A walking robot stands on two of these, one each side, and we need 100 a year. Three parallel cranks carry each one round a circle while it stays level. Their pivots are 5 mm pins: two at the same height, 71 mm apart, and a third midway between them and 38.5 mm higher. The floor lies 11 mm below the lower pair.

Every pin stands 3.6 mm out from a 7.4 mm collar and is closed at its end by a 7 mm washer or screw head. Crank hubs with flat faces, 0.6 mm behind the collars' faces, pass close along the inner side. Someone leaning on the robot puts 50 N on each side, and a child may pull one sideways with 30 N.

Three cranks on one rigid piece bind if the pin triangle is out of true, so hole position matters most. The foot is a flat PETG plate, printed outer face up, and its three 5.3 mm holes are then drilled in one jig.

The shape follows the pins: a bar 86 mm long and 16 mm deep for the lower two, and a stem 11 mm wide up to the third, with 5 mm chamfers at its root. The toes are rounded.

The plate is 3.6 mm thick, which would fill the whole space between collar and washer. A recess 0.4 mm deep round each hole gives the foot that much float. The hole is 1.7 mm smaller than the washer, so a lip of 0.85 mm all round keeps the foot on. A 0.6 mm chamfer round the inner face stops its edge from catching on the passing hubs.

The part in CadQuery (millimetres):

```python
"""Foot. Inner face on z = 0, sole on y = 0."""

import cadquery as cq

SPAN = 71  # between the two lower pins
RISE = 38.5  # upper pin above the lower two, midway between them
PIN_H = 11  # lower foot pins above the sole
EDGE, SOFT_EDGE = 0.3, 0.5  # the chamfer and the radius that break edges
FOOT_T, BAR_H, TOE = 3.6, 16, 7.5
TOE_TOP_R, TOE_SOLE_R = 5, 10
STEM_W, STEM_ROOT = 11, 5
PIVOT_D = 5.3
RECESS_D, RECESS_DEPTH = 7.6, 0.4
FOOT_LEAD_IN = 0.6  # round the inner face, which sweeps past the crank hubs
FOOT_PINS = [(-SPAN / 2, PIN_H), (SPAN / 2, PIN_H), (0, PIN_H + RISE)]

bar = (
    cq.Workplane("XY")
    .box(SPAN + 2 * TOE, BAR_H, FOOT_T, centered=(True, False, False))
    .edges("|Z and >Y")
    .fillet(TOE_TOP_R)
    .edges("|Z and <Y")
    .fillet(TOE_SOLE_R)
)

stem = (
    cq.Workplane("XY")
    .moveTo(STEM_W / 2 + STEM_ROOT, BAR_H)
    .lineTo(STEM_W / 2, BAR_H + STEM_ROOT)
    .lineTo(STEM_W / 2, PIN_H + RISE)
    .threePointArc((0, PIN_H + RISE + STEM_W / 2), (-STEM_W / 2, PIN_H + RISE))
    .lineTo(-STEM_W / 2, BAR_H + STEM_ROOT)
    .lineTo(-STEM_W / 2 - STEM_ROOT, BAR_H)
    .close()
    .extrude(FOOT_T)
)

foot = (
    bar.union(stem)
    .faces(">Z")
    .edges()
    .fillet(SOFT_EDGE)
    .faces("<Z")
    .edges()
    .chamfer(FOOT_LEAD_IN)
    .faces(">Z")
    .workplane(origin=(0, 0, 0))
    .pushPoints(FOOT_PINS)
    .cboreHole(PIVOT_D, RECESS_D, RECESS_DEPTH)
    .faces("<Z")
    .edges(cq.selectors.RadiusNthSelector(0))
    .chamfer(EDGE)
)

result = foot
```
